The turning head of an inspection robot is a flameproof chamber. Its floor rides on the pan hub and carries the drives. Positions are from the pan axis; x runs aft.

- Hub, below: a 70 mm spigot, 14 mm long, with an O-ring at its root, and six M5 screws on a 102 mm circle.
- Housing, above: its opening runs from x −158 to 71 and is 150 mm wide, narrower at both ends. Its edge has a 0.8 mm chamfer. Fourteen M4 threads lie around it, at (−163.5, ±28), (−145, −91, −25 and 17, ±82.5), (52, ±66.8) and (76.5, ±28).
- Drive brackets, on top: M5 at (63, ±12) and (−85, ±10).
- Slip-ring posts and a network switch: M4 at (−14, ±62), (−151, −56) and (−101, −56).
- 12 bar test; flame joints 12.5 mm or longer, 8 to a screw hole; 3 mm of metal behind blind holes.
- Rain outside. 40 a year.

Blind holes from both faces set the thickness. The hub's M5 threads, with run-on and drill point, go 10.9 mm deep, and 3 mm must remain, so the plate is 14 mm thick where they are.

It is milled from 6061-T6 plate. A 5 mm flange lies under the housing's walls, and a 9 mm spigot enters the opening with 0.06 mm of play all round. The flame has to pass the spigot's 6.7 mm land and then the flange before it meets a screw hole. The housing's chamfer takes 0.8 mm from each, which leaves 5.9 mm of spigot and, at the slanted walls, 2.17 mm of flange. That is 8.07 mm, against the 8 asked; the four screws at the two ends have 8.35 mm. A closed O-ring groove, 2.8 mm wide under a 1.2 mm lip, would leave a land of only 5 mm and a path of 6.37 mm, 1.63 mm short. So the O-ring lies on top of the land in a rebate that is open above, and takes nothing from the path. The rebate is 2.3 mm high and leaves the 2 mm cord 1.55 mm to the housing's wall. The housing presses the ring down onto the land as it is fitted, and so does pressure inside. The ring is ordered 3% short, so that it grips the spigot; it can come up with the housing when that is lifted off, and is then laid back. Spigot and flange are cut in one set-up, to stay square.

The hub's hole is 70 mm, with a 2.8 mm chamfer below that squeezes the hub's O-ring into the corner.

At 12 bar the floor is pushed down with about 40 kN, or 2.8 kN for each of the fourteen M4 screws.

CAD program (CadQuery, mm):

```python
"""Head floor. The pan axis stands at x = 105, y = 0; z counts from the ground, and the underside lies at 872."""

import math
import cadquery as cq

PAN_X = 105
TILT_X = 20
PITCH = {3: 0.5, 4: 0.7, 5: 0.8, 6: 1, 8: 1.25, 10: 1.5}  # ISO 261 coarse
CLEAR = {3: 3.4, 4: 4.5, 5: 5.5, 6: 6.6, 8: 9}  # ISO 273 medium
SLIP = 0.06  # off a spigot that is pushed in by hand; also its flamepath
GLAND_DEEP = 1.55
CRUSH = 2.8  # chamfer that squeezes an O-ring into the corner of a spigot
PAN_PCD = 102
HUB_SPIGOT = 70
HEAD_LOW = 872
HEAD_SEAM = 877
HEAD_FLOOR = 886
HEAD_SPIGOT, HEAD_LAND = HEAD_FLOOR - HEAD_SEAM, 6.7  # floor and top enter the housing; the land lies between flange and O-ring
HEAD_EDGE, HEAD_WALL, SIDE_WALL = [(-64, 76), (-52, 88), (131, 88), (187, 56)], 11, 13
HEAD_NOSE, SIDE_Y, HEAD_BACK = HEAD_EDGE[0][0], HEAD_EDGE[1][1], HEAD_EDGE[-1][0]
HEAD_SCREWS = [(x, s * y) for x, y in [(-58.5, 28), *[(x, 82.5) for x in (-40, 14, 80, 122)], (157, 66.8), (181.5, 28)] for s in (1, -1)]
MODULE = 1.25
WHEEL_TEETH = 60
WORM_D = 16
WORM_CENTRES = (MODULE * WHEEL_TEETH + WORM_D) / 2
BRACKET_FEET = [(-12, -17.5), (12, -17.5)]
BRACKET_BACKS = [(0, -10), (0, 10)]
BRIDGE_Y = 62
SWITCH_BAY = (-21, 56, 50)  # x, y, screw pitch


def both_sides(half):
    """An outline that is symmetric about y = 0, from its half on +y."""
    return [(x, -y) for x, y in half] + half[::-1]


def tapped(m, depth, run_on=2):
    """Blind threads, with the tapping drill's run-on and point."""
    core, deep = m - PITCH[m], depth + run_on * PITCH[m]
    point = core / 2 * math.tan(math.radians(20))
    drill = (
        cq.Workplane("XZ")
        .polyline([(0, 0), (m / 2, 0), (m / 2, -depth), (core / 2, -depth), (core / 2, -deep), (0, -deep - point)])
        .close()
        .revolve(360, (0, 0), (0, 1))
        .val()
    )
    return lambda loc: drill.moved(loc)


def bay_holes(bay, side=1):
    return [(bay[0] + s * bay[2] / 2, side * bay[1]) for s in (1, -1)]


BRACKET_SCREWS = [(PAN_X + WORM_CENTRES - v, u) for u, v in BRACKET_FEET] + [(TILT_X - u, v) for u, v in BRACKET_BACKS]
BRIDGE_POSTS = [(PAN_X - 14, s * BRIDGE_Y) for s in (1, -1)]


def head_room(z, length, by):
    """The housing's room, drawn in by a gap all round."""
    room = [(HEAD_NOSE + HEAD_WALL, 66), (HEAD_NOSE + 22, SIDE_Y - SIDE_WALL), (130, SIDE_Y - SIDE_WALL), (HEAD_BACK - HEAD_WALL, 51)]
    return (
        cq.Workplane("XY", origin=(0, 0, z))
        .polyline(both_sides(room))
        .close()
        .offset2D(-by)
        .extrude(length)
        .edges("|Z")
        .fillet(11 - by)
    )


flange = (
    cq.Workplane("XY", origin=(0, 0, HEAD_LOW))
    .polyline(both_sides(HEAD_EDGE))
    .close()
    .extrude(HEAD_SEAM - HEAD_LOW)
    .edges("|Z")
    .edges(">>X[-1] or >>X[-2]")
    .fillet(8)
    .edges("|Z")
    .edges(">>X[1]")
    .fillet(6)
    .faces(">Z")
    .workplane(origin=(0, 0, HEAD_SEAM))
    .pushPoints(HEAD_SCREWS)
    .hole(CLEAR[4])
)

# the O-ring lies in an open rebate at the spigot's end, which leaves the land long enough for the flamepath
floor = flange.union(head_room(HEAD_SEAM, HEAD_LAND, SLIP)).union(
    head_room(HEAD_SEAM + HEAD_LAND, HEAD_SPIGOT - HEAD_LAND, GLAND_DEEP)
)

# pan hub
floor = (
    floor.faces("<Z")
    .workplane(origin=(PAN_X, 0, HEAD_LOW))
    .cskHole(HUB_SPIGOT, HUB_SPIGOT + 2 * CRUSH, 90)
)
floor = (
    floor.faces("<Z")
    .workplane(origin=(PAN_X, 0, HEAD_LOW))
    .polarArray(PAN_PCD / 2, 30, 360, 6)
    .cutEach(tapped(5, 8.5), True)
)

# worm brackets, bridge posts and switch bay
floor = (
    floor.faces(">Z")
    .workplane(origin=(0, 0, HEAD_FLOOR))
    .pushPoints(BRACKET_SCREWS)
    .cutEach(tapped(5, 8.3), True)
)
floor = (
    floor.faces(">Z")
    .workplane(origin=(0, 0, HEAD_FLOOR))
    .pushPoints(BRIDGE_POSTS + bay_holes(SWITCH_BAY, -1))
    .cutEach(tapped(4, 8), True)
)

result = floor
```
